- Carries a conveyor shaft in a ball bearing and must lock to it. The shaft is plain, 50 mm h7, with no shoulder or keyway, and slides in from the end.
- Datum: the ball plane.
- Interchange size: 51.6 mm wide overall, reaching 19 mm to the rear and 32.6 mm to the front.
- Balls: ten of 12.7 mm on a 70 mm circle.
- Each side: a rubber lip of 62 mm free diameter runs on the ring about 9 mm out, and a pressed dirt shield with a 62.4 mm bore sits between 10.8 and 14 mm.
- Locking must be reached from outside the shields.
- Load 4.2 kN radial, up to 300 rpm.
- Yearly quantity: 2,000.

The ring is turned from tube in 100Cr6, then ground. Its outside is one plain land of 62.5 mm, which gives the lips 0.25 mm of squeeze and the shields a press fit. The ball groove has a 6.5 mm radius and a bottom diameter of 57.3 mm, so 3.65 mm of steel remains over the shaft.

With no shoulder or key to use, two M8 × 1 set screws grip the shaft. They sit in the long front end, 9 mm from its face, where the holes begin 5.6 mm outside the shield. Set 120 degrees apart, they press the shaft against the bore opposite them. The wall is 6.25 mm thick, so the fine 1 mm pitch gives six turns of thread.

Only the zone round the raceway is hardened, which leaves the threads tough. The corners have 1 mm chamfers, so the shaft and the shields start easily.

CAD program (FreeCAD, mm):

```python
"""Inner ring."""

import FreeCAD as App
import Part
from FreeCAD import Vector

BORE, LAND_D, INNER_W, INNER_REAR, INNER_CHAMFER = 50, 62.5, 51.6, 19, 1
INNER_FRONT = INNER_W - INNER_REAR
BALL_D = 12.7
BALL_CIRCLE = 70
RACE_R = 6.5
INNER_RACE = (BALL_CIRCLE - BALL_D) / 2 + RACE_R  # radius at which the groove's arc is centred
SET_D = 8
SET_L = 8
SET_Z = INNER_FRONT - 9
SET_ANGLES = (35, 155)

r_in, r_out = BORE / 2, LAND_D / 2
section = Part.Face(Part.makePolygon([
    Vector(r_in, 0, -INNER_REAR + INNER_CHAMFER),
    Vector(r_in, 0, INNER_FRONT - INNER_CHAMFER),
    Vector(r_in + INNER_CHAMFER, 0, INNER_FRONT),
    Vector(r_out - INNER_CHAMFER, 0, INNER_FRONT),
    Vector(r_out, 0, INNER_FRONT - INNER_CHAMFER),
    Vector(r_out, 0, -INNER_REAR + INNER_CHAMFER),
    Vector(r_out - INNER_CHAMFER, 0, -INNER_REAR),
    Vector(r_in + INNER_CHAMFER, 0, -INNER_REAR),
    Vector(r_in, 0, -INNER_REAR + INNER_CHAMFER),
]))
ring = section.revolve(Vector(0, 0, 0), Vector(0, 0, 1), 360)
ring = ring.cut(Part.makeTorus(INNER_RACE, RACE_R))

set_hole = Part.makeCylinder(
    SET_D / 2, 2 * SET_L, Vector(BORE / 2 - SET_L, 0, SET_Z), Vector(1, 0, 0)
)
for a in SET_ANGLES:
    ring = ring.cut(set_hole.rotated(Vector(0, 0, 0), Vector(0, 0, 1), a))

result = ring
Part.show(result)
```
